Crews want to hang a light accessory, up to 0.3 kg, on the side of a drone's camera head and clamp it by hand.

The head carries a STANAG 4694 rail, upright, 21.2 mm wide and 6 mm high, with 45° flanks. From its lower fixing screw, with x forward, y up and z outward, it runs from y = -17 to 27. It has a 3.4 mm hole at x = -4, y = -12 for a safety screw. The part comes on from above. A hand lever with an M4 stud reaches in from the front at y = 11 and pushes a loose brass wedge, 12 mm long, against the rail's front outer flank. The accessory needs two M4 threads that stand up to frequent use, at x = 0, y = 0 and 22. Allow 2.5 g and constant vibration. 60 a year.

I make this a milled aluminium block, 48 x 40 x 11.5 mm, with the rail's seat cut first so that everything else follows from it. Two lips reach under the rail's inner flanks. When the lever drives the wedge onto the outer flank, the block is pushed outward and both lips draw tight, which takes out the play.

The wedge lives in a pocket 12.4 mm long, closed by a skin at least 1.9 mm thick. The front end runs out to x = 31 to give the lever's stud a long thread. A pocket on each side of that thread saves weight.

Aluminium threads wear, so the accessory's holes are tapped M6 for steel inserts with M4 inside. A lug at the lower edge carries an M3 safety screw whose tip enters the rail's hole. The clamp then cannot slide off when the lever is loose. Shallow grooves mark the face.

CAD program (build123d, mm):

```python
"""Side clamp. Slides down over the side rail, and offers an accessory two M4 inserts. Its lever drives a wedge onto the rail's front outer flank, which draws both lips tight under the rail."""

import math
from build123d import *

SIDE_SCREW_PITCH = 22
SIDE_CLAMP = (48, 40, 12)
SIDE_CLAMP_FRONT = 31
SIDE_LUG_AT, SIDE_LUG_D, SIDE_LUG_T = (-4, -12), 11, 4.5
SIDE_GROOVES, SIDE_GROOVE = [(-12, 10), (-6, 5), (19, 5), (26, 13)], (2.5, 0.6)  # a zigzag to each side of the clamp's middle, and a straight one on it
NATO_W = 21.2
NATO_H = 6
NATO_TIP = (3.5, 4)
NATO_GAP, NATO_LIP, NATO_ROOF = 0.5, 1, NATO_H + 0.3  # heights of the clamp's underside, lips and seat
INSERT = (4, 6, 5)  # inside thread, outside thread, length
SIDE_STUD = 20
WEDGE_L = 12
WEDGE_BACK = 6
WEDGE_TOP = 4.5
WEDGE_SCREW = 1
WEDGE_HOLE = (4.1, 2.5)
WEDGE_ROOM, WEDGE_ROOM_R, WEDGE_PLAY = (-5.5, 9), 2.6, 0.4
DOWN = (Align.CENTER, Align.CENTER, Align.MAX)
SIDES = (1, -1)


def placed(point, x_way, z_way):
    return Location(Plane(origin=point, x_dir=x_way, z_dir=z_way))


def drilled(d, depth):
    Cylinder(d / 2, depth, align=DOWN, mode=Mode.SUBTRACT)


def corners_at(sketch, *points):
    return [min(sketch.vertices(), key=lambda v: math.dist((v.X, v.Y), p)) for p in points]


def slot_between(a, b, width):
    SlotCenterPoint(((a[0] + b[0]) / 2, (a[1] + b[1]) / 2), b, width)


SIDE_WEDGE = placed(((NATO_W - NATO_H + NATO_TIP[1]) / 2, SIDE_SCREW_PITCH / 2, (NATO_TIP[1] + NATO_H) / 2), (1, 0, 0), (0, -1, 0))  # on the side clamp
WEDGE_TIP = placed((WEDGE_BACK - WEDGE_HOLE[1], WEDGE_SCREW, 0), (0, 0, 1), (1, 0, 0))  # where the screw bears, on the wedge
SIDE_HOLES = [(0, 0), (0, SIDE_SCREW_PITCH)]


def side_seat():
    """The front half of the side clamp's seat as (x, z), from its lip to its roof."""
    neck = NATO_W / 2 - NATO_TIP[0]
    return [(neck + NATO_LIP, 0), (neck + NATO_LIP, NATO_LIP), (neck + NATO_ROOF, NATO_ROOF)]


(length, height, thick), middle, seat = SIDE_CLAMP, SIDE_SCREW_PITCH / 2, side_seat()
with BuildPart() as clamp:
    with BuildSketch(Plane.XY.offset(NATO_GAP)) as outline:
        with Locations((SIDE_CLAMP_FRONT - length / 2, middle)):
            Rectangle(length, height)
        chamfer(outline.vertices().group_by(Axis.X)[-1], 4)
        fillet(outline.vertices().group_by(Axis.X)[0], 3)
    extrude(amount=thick - NATO_GAP)
    with BuildSketch(Plane.XY.offset(thick)) as lug:  # for the rail's stop screw
        add(outline.sketch_local)
        with Locations(SIDE_LUG_AT):
            Circle(SIDE_LUG_D / 2)
        fillet(corners_at(lug, *[(SIDE_LUG_AT[0] + side * SIDE_LUG_D / 2, middle - height / 2) for side in SIDES]), 3.2)
    extrude(amount=-SIDE_LUG_T)
    with BuildSketch(Plane.XZ):
        Polygon(*seat, *[(-x, z) for x, z in reversed(seat)], align=None)
    extrude(amount=height, both=True, mode=Mode.SUBTRACT)
    with BuildSketch():  # room for the wedge, and a pocket to each side of the lever's thread
        with Locations((SIDE_WEDGE.position.X + sum(WEDGE_ROOM) / 2, middle)):
            RectangleRounded(WEDGE_ROOM[1] - WEDGE_ROOM[0], WEDGE_L + WEDGE_PLAY, WEDGE_ROOM_R)
        with Locations([(SIDE_CLAMP_FRONT - 8.5, middle + side * 13) for side in SIDES]):
            RectangleRounded(13, 10, 4)
    extrude(amount=SIDE_WEDGE.position.Z + WEDGE_TOP, mode=Mode.SUBTRACT)
    with BuildSketch(Plane.XY.offset(thick)):
        slot_between((SIDE_GROOVES[0][0], middle), (SIDE_GROOVES[-1][0], middle), SIDE_GROOVE[0])
        for side in SIDES:
            zigzag = [(x, middle + side * y) for x, y in SIDE_GROOVES]
            for ends in zip(zigzag, zigzag[1:]):
                slot_between(*ends, SIDE_GROOVE[0])
    extrude(amount=-SIDE_GROOVE[1], mode=Mode.SUBTRACT)
    with Locations(SIDE_LUG_AT):
        Hole(1.5)  # M3
    with Locations(SIDE_HOLES):
        Hole(INSERT[1] / 2)  # M6
    with Locations(SIDE_WEDGE * WEDGE_TIP * Pos(0, 0, SIDE_STUD)):
        drilled(4, SIDE_STUD)  # M4

result = clamp.part
```
